A servo motor's rear cover needs a seal against its housing, good for IP65 and for about 110 °C. Both faces are flat and metal pads hold them 1.2 mm apart. Seen from the axis, the pads fill the corners beyond x = 40 and y = 26 mm in each quarter. The outline is about 98 mm across crowned sides with notched corners. Inside lie a round spigot, 82.4 mm across at its foot, and a room 85 mm across that is squared out to x = ±28 mm above and below. Four screw recesses, 7.5 mm wide, open in the housing face at (±42.3, ±21) and must be covered. On the inner side of each recess a rib of the housing, about 8 mm wide, stands into the room and narrows it there to 83 mm across at the face. The cover is light, so the seal must be soft. Quantity: 5,000 a year.

The faces stop at 1.2 mm, so the free choice is thickness. Sheet of 1.5 mm is squeezed by 0.3 mm, or 20%, enough to follow a machined face without pushing hard on a thin cover. Soft silicone stands the heat, and a steel-rule die cuts the whole outline in one stroke.

The gasket keeps 0.3 mm clear of the pads and at least 0.1 mm clear of the spigot's foot, so it is not pinched when the cover goes down. It passes inside each pad, which leaves the cover screws outside the sealed line. It runs unbroken over the four screw recesses. There the strip on the inner side, which does the sealing, is only about 2 mm wide.

The part in OpenSCAD (millimetres):

```openscad
// Cover gasket.

$fn = 192;

FLANGE = 100;
BODY = 99.2;  // across the crowned sides
CROWN_R = 200;
CHANNEL = 33;  // corner channels clear the M8 mounting screws
CHANNEL_R = 7.5;
EDGE_R = 2;
REAR_AT = 190.5;
GASKET_AT = 231.5;
REAR_LENGTH = GASKET_AT - REAR_AT;
SEAM = 0.3;
REAR_DRAFT = 0.75;
REAR_SCREW = [42.3, 21];
ROOM_D = 85;
ROOM = [56, 85, 5];
ROOM_R = 3;
BOSS_D = 8;
COVER_SCREW = [42.5, 28.5];
COVER_SEAT_D = 82;
GASKET_T = 1.5;
COVER_PAD_R = 2.5;
COVER_OUTSET = -REAR_LENGTH * tan(REAR_DRAFT);

function four(x, y) = [[x, y], [-x, y], [-x, -y], [x, -y]];

REAR_SCREWS = four(REAR_SCREW[0], REAR_SCREW[1]);

module rounded_rectangle(width, height, r) {
    offset(r = r)
        square([width - 2 * r, height - 2 * r], center = true);
}

// The body's section: four crowned sides and four corner channels.
module body_outline(outset = 0) {
    radius = CROWN_R + outset;
    channel = CHANNEL + outset;
    centre = BODY / 2 - CROWN_R;
    edge_r = EDGE_R + outset;

    offset(r = edge_r) offset(delta = -edge_r)
        difference() {
            intersection() {
                translate([centre, 0]) circle(radius, $fn = 1440);
                translate([-centre, 0]) circle(radius, $fn = 1440);
                translate([0, centre]) circle(radius, $fn = 1440);
                translate([0, -centre]) circle(radius, $fn = 1440);
            }
            for (spot = four(channel + BODY / 4, channel + BODY / 4))
                translate(spot)
                    rounded_rectangle(BODY / 2, BODY / 2, CHANNEL_R - outset);
        }
}

// The encoder's room: round at the sides, square above and below,
// with a rib at each screw to centre the cover.
module room_outline(outset = 0) {
    offset(r = ROOM_R) offset(delta = -ROOM_R)  // outer corners
        offset(r = -ROOM_R) offset(delta = ROOM_R)  // inner corners
            difference() {
                union() {
                    circle(ROOM_D / 2 + outset);
                    rounded_rectangle(ROOM[0] + 2 * outset, ROOM[1] + 2 * outset, ROOM[2] + outset);
                }
                for (spot = REAR_SCREWS)
                    translate(spot / norm(spot) * ROOM_D / 2)
                        circle(BOSS_D / 2 - outset);
            }
}

// The corner round each of the cover's screws, where a pad takes the gasket's place.
module cover_ears(outset = 0) {
    size = FLANGE / 4;
    shift = size / 2 - COVER_PAD_R;
    for (spot = four(COVER_SCREW[0] + shift, COVER_SCREW[1] + shift))
        translate(spot)
            rounded_rectangle(size + 2 * outset, size + 2 * outset, COVER_PAD_R + outset);
}

module gasket_outline() {
    difference() {
        body_outline(COVER_OUTSET - 0.1);
        room_outline(SEAM);
        circle(COVER_SEAT_D / 2 + SEAM);
        cover_ears(SEAM);
    }
}

linear_extrude(GASKET_T)
    gasket_outline();
```
